Two fingers with light beams swing out over a load port's door to count wafers. Each needs an upright shaft that joins it to a crank below. Heights are from the top face of the bearing block.

- Bearings, bore 8 mm, at 0 to −5 and −12 to −17 mm. Their inner rings are 10.6 mm across, and their outer rings begin at 11.
- Finger: bore 8 mm, 6 mm thick, clamped by an M3 set screw at any angle so that its beam can be aimed. Its underside belongs at +17, as the door's edge reaches +13.
- Crank: bore 8 mm, from −18 to −24, with a 3 mm cross pin at −21. Its collar, 10.5 mm across, reaches up to −17.2, so that the shaft can lift by only 0.2 mm.
- A yoke slides past at −25.
- The cover's edge, at about +5, is 6 mm from the shaft's axis.
- Motion: 90° in 0.5 s. A jammed finger puts 100 N × 14.1 mm = 1.4 N·m on the shaft.
- The upper end stands in the wafers' clean air and is wiped with alcohol.
- 800 a year.

Finger and crank must turn as one, yet the finger has to be aimed after assembly. So the two ends differ: the crank's end has a cross hole of 2.98 mm for a pressed pin, and the finger's end is a plain round seat that a set screw can grip at any angle.

Between them the shaft is 10.5 mm thick for 17 mm. Its upper shoulder carries the finger at +17, which is 4 mm over the door's edge. Its lower shoulder rests on the upper bearing's inner ring and misses the outer one. The cover's edge stays 0.75 mm away.

Below that, one journal of 7.98 mm takes both bearings and the crank. It ends at −24, flush with the crank, so the yoke passes 1 mm beneath. Both bearing seats are turned in one chucking, because an error between them would make the long finger wobble.

The torque is small: the cross hole leaves a torsion modulus of some 64 mm³, and 1,400 / 64 = 22 MPa. That allows 303, which turns easily and, passivated, has no coating to shed.

CAD program (CadQuery, mm):

```python
"""Mapper shaft, drawn upside down: z = 0 is the top face of the bearing block, and z runs downward, so the finger's seat is at -17 to -23.

MAP_Z, MAP_BLOCK_Z and FINGER_Z are heights over the middle of the door.
"""

import cadquery as cq

PRESS, SLIP = 0.02, 0.02
JOURNAL = 8
BEARING_SPAN = 17
RING_D = 10.5
LEVER_T = 6
LEVER_HUB = 16
HUB_SEAT = JOURNAL - SLIP
MAP_Z = 122
MAP_YOKE_T = 5
FINGER_Z = 169

MAP_BLOCK_Z = MAP_Z + MAP_YOKE_T + LEVER_T + 2 + BEARING_SPAN  # top of the mapper's bearing blocks


def turned(points):
    """(diameter, z) round the z axis."""
    half = [(d / 2, z) for d, z in points]
    return cq.Workplane("XZ").polyline(half).close().revolve(360, (0, 0, 0), (0, 1, 0))


def pin_hole(z):
    """For the cross pin of a hub."""
    return cq.Workplane("XZ", origin=(0, 0, z)).circle((3 - PRESS) / 2).extrude(LEVER_HUB, both=True)


def journal(end):
    """From a shaft's shoulder on: one seat for the bearings and the lever."""
    return [(RING_D, 0), (HUB_SEAT, 0), (HUB_SEAT, end - 0.5), (HUB_SEAT - 1, end), (0, end)]


seat, end = MAP_BLOCK_Z - FINGER_Z, BEARING_SPAN + LEVER_T + 1
shaft = turned([
    (0, seat - LEVER_T),
    (HUB_SEAT - 1, seat - LEVER_T),
    (HUB_SEAT, seat - LEVER_T + 0.5),
    (HUB_SEAT, seat),
    (RING_D, seat),
    *journal(end),
]).cut(pin_hole(BEARING_SPAN + 1 + LEVER_T / 2))

result = shaft
```
